- Hangs a 60 g battery pack under a drone's body through 1.5 m falls, 0 to 45 °C; 30,000 yearly.
- Datum: ball's centre, z up; mm.
- Body: 44 square, underside z -21.4. Screws 1.6 x 10 go up at (±18.6, ±7.5), heads at z -23.4, through Ø3.5 x 0.8 spigots.
- Pack slides in toward +y. Its slide is 22.8 wide, z -29.5 to -25, front end y 12; side grooves 1.3 deep, up to z -28.
- Pack's M1.6 lock screw points down at (0, -24.4), over a pocket 9 wide, z -25 to -21.9, open from y -27.2 forward.
- Battery plug: 14 x 4 x 6.6 at y 15.4, foot z -28.2, blades toward -y at x ±3.
- Power plug: 3 x 6.4 at (-13.1, 0), foot z -25; two Ø1.6 leads join the plugs.
- Button Ø4.4 at (17.6, 14), pressed from below.
- Air must pass. The body's floor has slots 7 x 1.6, along y, at (-16.5, ±14.6) and (16.5, -14.6).

The pack's weight pulls on two thin rails in every fall, so I choose tough unfilled PA6, injection moulded.

The holder is a 43.7 mm box with 1.1 mm walls and a tunnel 23.2 mm wide. Rails 1.2 mm thick and about 31 mm long reach 1.1 mm into each groove. The tunnel is open above, so the mould's core forms the rails without a slide. Ramps at their rear ends lift a pack that is offered too low.

A tongue 7 mm wide and 2.9 mm thick enters the pack's pocket. It holds a heat-set M1.6 insert, because the lock screw is undone at every battery change and a thread in plastic would wear.

The battery plug floats in its pocket with 0.2 mm at each side, so that its blades find the pack. Notches pass the leads, and a sill under the power plug keeps it in its socket. Slots 7 x 1.6 mm in the cheeks let air through.

CAD program (FreeCAD, mm):

```python
"""Battery holder."""

import math
import FreeCAD as App
import Part
from FreeCAD import Vector

DRAFT = 1
SHUT_OFF = 3  # lean of the faces on which a mould's halves shut
WALL = 1.1
CLEAR_D = 1.9
BELLY_Z = -21.4
BODY_CORNER = 2
COVER_SCREWS = [(x, y) for x in (-18.6, 18.6) for y in (-7.5, 7.5)]
SPIGOT_D, SPIGOT_H = 3.5, 0.8
VENT_L, VENT_W, VENT_X, VENT_Y = 7, 1.6, 16.5, 14.6  # cooling slots through the cheeks
VENTS = [(-VENT_X, VENT_Y), (-VENT_X, -VENT_Y), (VENT_X, -VENT_Y)]  # the button takes the fourth corner
BOARD_Z = -17.4
SOCKET_WALL = 0.6
SWITCH_AT = (17.6, 14)
INLET_AT = (-13.1, 0)
INLET_W = 7.6
INLET_PLUG_H, INLET_PLAY = 7, 0.5
HOLDER_Z = -29.3
HOLDER_W = 43.7
PLAY = 0.2
RAIL_W, RAIL_T = 1.3, 1.2
RAMP_L = 3
RAIL_RAMP = 0.6
TONGUE_W, TONGUE_END, BRIDGE_L = 7, -27, 3
INSERT_HOLE_D = 2.52  # so the knurl displaces a quarter of a millimetre of nylon all round
WELL_D = 3.6
BUTTON_D = 4.4
PLUG_Y = 15.4
PLUG_W = 14
PLUG_L = 4
FEED_D = 1.6
FEED_Y = 16.5
BLADE_W = 2.8
BLADE_X = 3
SLIDE_W, SLIDE_TOP_Z, SLIDE_FRONT = 22.8, -25, 12
SLIDE_ROOF = 0.9
HOOD_TOP_Z = -21
LOCK_Y = -24.4

DOWN = Vector(0, 0, -1)


def tan(degrees):
    return math.tan(math.radians(degrees))


def outline(corners, z):
    """Closed wire through square corners, each given as x, y and radius."""
    points = [Vector(x, y, z) for x, y, _ in corners]
    count = len(points)
    arcs = []
    for i, (_, _, r) in enumerate(corners):
        p = points[i]
        u = (points[i - 1] - p).normalize() * r
        v = (points[(i + 1) % count] - p).normalize() * r
        arcs.append((p + u, p + (u + v) * (1 - math.sqrt(0.5)), p + v))
    edges = []
    for i, (start, middle, end) in enumerate(arcs):
        if corners[i][2] > 0:
            edges.append(Part.Arc(start, middle, end).toShape())
        edges.append(Part.LineSegment(end, arcs[(i + 1) % count][0]).toShape())
    return Part.Wire(edges)


def rectangle(width, length, x, y, z, r=0):
    a, b = width / 2, length / 2
    return outline([(x - a, y - b, r), (x + a, y - b, r), (x + a, y + b, r), (x - a, y + b, r)], z)


def flared_box(width, length, x, y, z, taper):
    """Cutter that widens upwards."""
    grow = 2 * height * tan(taper)
    return Part.makeLoft([
        rectangle(width, length, x, y, z),
        rectangle(width + grow, length + grow, x, y, z + height),
    ], True, True)


def rounded_block(width, r, depth, taper):
    """Block that hangs from the belly and narrows downwards."""
    d = depth * tan(taper)
    return Part.makeLoft([
        rectangle(width, width, 0, 0, BELLY_Z, r),
        rectangle(width - 2 * d, width - 2 * d, 0, 0, BELLY_Z - depth, r - d),
    ], True, True)


def across_tunnel(*points):
    """Prism over the tunnel's width from a profile of y and z."""
    corners = [Vector(-TUNNEL_W / 2, y, z) for y, z in points]
    return Part.Face(Part.makePolygon(corners + corners[:1])).extrude(Vector(TUNNEL_W, 0, 0))


TUNNEL_W = SLIDE_W + 2 * PLAY
TUNNEL_END = SLIDE_FRONT + 0.3
CHEEK_Z = HOLDER_Z + WALL
TONGUE_TOP_Z, TONGUE_BOTTOM_Z = HOOD_TOP_Z - SLIDE_ROOF, SLIDE_TOP_Z + PLAY
BRIDGE_END = -HOLDER_W / 2 + BRIDGE_L
RAIL_START = BRIDGE_END + (TONGUE_BOTTOM_Z - HOLDER_Z) * tan(SHUT_OFF)
WELL_Z = BELLY_Z - SPIGOT_H - 1.2
INLET_PLUG_Z = BOARD_Z - SOCKET_WALL - INLET_PLUG_H

height = BELLY_Z - HOLDER_Z


def tunnel_walls(d, z):
    """Outline of the tunnel's walls and the plug's pocket, drawn in by d."""
    a = (TUNNEL_W + 2 * WALL + 0.4) / 2 - d
    b = (PLUG_W + 2 * WALL + 0.6) / 2 - d
    front = TUNNEL_END + WALL + 0.1
    rear_y = front - HOLDER_W + d
    front_y = front - d
    pocket_y = PLUG_Y + (PLUG_L + 2 * WALL + 0.4) / 2 - d
    r = 0.005 + d  # the inner corners start all but sharp and round off upwards
    return outline([
        (-a, rear_y, 0), (a, rear_y, 0), (a, front_y, 0), (b, front_y, r),
        (b, pocket_y, 0), (-b, pocket_y, 0), (-b, front_y, r), (-a, front_y, 0),
    ], z)


room = rounded_block(HOLDER_W - 2 * WALL, BODY_CORNER - WALL, height - WALL, DRAFT)
# the tunnel's walls, with the plug's pocket behind them
room = room.cut(Part.makeLoft([
    tunnel_walls(0, CHEEK_Z),
    tunnel_walls(height * tan(DRAFT / 2), CHEEK_Z + height),
], True, True))
for x, y in COVER_SCREWS:
    r = WELL_D / 2 + WALL
    room = room.cut(Part.makeCone(r, r - height * tan(DRAFT), height, Vector(x, y, CHEEK_Z)))

holder = rounded_block(HOLDER_W, BODY_CORNER - 0.15, height, DRAFT / 1.5)
holder = holder.cut(room)
rear, rail_z = BRIDGE_END, HOLDER_Z + RAIL_T
# tunnel, open above so that the rails draw
holder = holder.cut(flared_box(TUNNEL_W, TUNNEL_END - rear, 0, (rear + TUNNEL_END) / 2, rail_z, DRAFT / 1.5))
# between the rails
gap_w = TUNNEL_W - 2 * RAIL_W
holder = holder.cut(Part.makeBox(gap_w, HOLDER_W, RAIL_T, Vector(-gap_w / 2, TUNNEL_END - HOLDER_W, HOLDER_Z)))
# mouth under the bridge; the rails start behind it
holder = holder.cut(across_tunnel(
    (-HOLDER_W / 2, HOLDER_Z), (RAIL_START, HOLDER_Z), (rear, TONGUE_BOTTOM_Z), (-HOLDER_W / 2, TONGUE_BOTTOM_Z)))
# lead-in of the rails
for x in (-gap_w / 2, gap_w / 2):
    diamond = Part.makePolygon([
        Vector(x + dx, RAIL_START + dy, HOLDER_Z)
        for dx, dy in ((0.8, 0), (0, 0.8), (-0.8, 0), (0, -0.8), (0.8, 0))
    ])
    holder = holder.cut(Part.Face(diamond).extrude(Vector(0, 0, RAIL_T)))
# and their ramps
holder = holder.cut(across_tunnel((rear, rail_z - RAIL_RAMP), (rear + RAMP_L, rail_z), (rear, rail_z)))
# pocket for the plug, and a gap for its blades
holder = holder.cut(flared_box(PLUG_W + 2 * PLAY, PLUG_L + PLAY, 0, PLUG_Y, CHEEK_Z, DRAFT / 1.5))
holder = holder.cut(flared_box(2 * BLADE_X + BLADE_W + 1, 3 * WALL, 0, TUNNEL_END + WALL / 2, CHEEK_Z, DRAFT))
# notches for the leads and their plug, which the sill keeps in its socket
notch_z = INLET_PLUG_Z - INLET_PLAY
holder = holder.cut(flared_box(
    2 * WALL, INLET_W + 2 * FEED_D, -TUNNEL_W / 2 - WALL / 2, INLET_AT[1] + FEED_D / 2, notch_z, DRAFT))
holder = holder.cut(flared_box(2 * WALL, FEED_D + 2 * PLAY, -PLUG_W / 2 - WALL, FEED_Y - 0.1, notch_z, DRAFT))
holder = holder.removeSplitter()

# takes the insert for the battery's screw
a = TONGUE_W / 2
tongue = Part.Face(Part.makePolygon([
    Vector(x, y, TONGUE_BOTTOM_Z)
    for x, y in (
        (-a, rear - 0.2), (-a, TONGUE_END + 1), (-a + 1, TONGUE_END),
        (a - 1, TONGUE_END), (a, TONGUE_END + 1), (a, rear - 0.2), (-a, rear - 0.2),
    )
])).extrude(Vector(0, 0, TONGUE_TOP_Z - TONGUE_BOTTOM_Z))
tip_edges = [
    e for e in tongue.Edges
    if abs(e.CenterOfMass.y - TONGUE_END) < 0.01 and e.BoundBox.XLength > 1
]
tongue = tongue.makeChamfer(0.4, tip_edges)
holder = holder.fuse(tongue).removeSplitter()
insert_at = Vector(0, LOCK_Y, TONGUE_TOP_Z)
holder = holder.cut(Part.makeCylinder(INSERT_HOLE_D / 2, height, insert_at, DOWN))
holder = holder.cut(Part.makeCone(INSERT_HOLE_D / 2 + 0.3, INSERT_HOLE_D / 2, 0.3, insert_at, DOWN))

# screw wells
well_h = WELL_Z - HOLDER_Z
for x, y in COVER_SCREWS:
    holder = holder.cut(Part.makeCone(
        WELL_D / 2, WELL_D / 2 - well_h * tan(DRAFT), well_h, Vector(x, y, HOLDER_Z)))
    holder = holder.cut(Part.makeCylinder(CLEAR_D / 2, height, Vector(x, y, BELLY_Z), DOWN))
    holder = holder.cut(Part.makeCylinder(SPIGOT_D / 2 + 0.15, SPIGOT_H, Vector(x, y, BELLY_Z), DOWN))

switch_at = Vector(*SWITCH_AT, CHEEK_Z)
button_r = BUTTON_D / 2 + PLAY
holder = holder.cut(Part.makeCylinder(button_r, WALL, switch_at, DOWN))
holder = holder.cut(Part.makeCone(button_r + 0.2, button_r, 0.2, switch_at, DOWN))

for x, y in VENTS + [(VENT_X, 0)]:
    r, b = VENT_W / 2, (VENT_L - VENT_W) / 2
    p1, p2 = Vector(x + r, y - b, HOLDER_Z), Vector(x + r, y + b, HOLDER_Z)
    p3, p4 = Vector(x - r, y + b, HOLDER_Z), Vector(x - r, y - b, HOLDER_Z)
    slot = Part.Wire([
        Part.LineSegment(p1, p2).toShape(),
        Part.Arc(p2, Vector(x, y + b + r, HOLDER_Z), p3).toShape(),
        Part.LineSegment(p3, p4).toShape(),
        Part.Arc(p4, Vector(x, y - b - r, HOLDER_Z), p1).toShape(),
    ])
    holder = holder.cut(Part.Face(slot).extrude(Vector(0, 0, WALL)))

result = holder.removeSplitter()
Part.show(result)
```
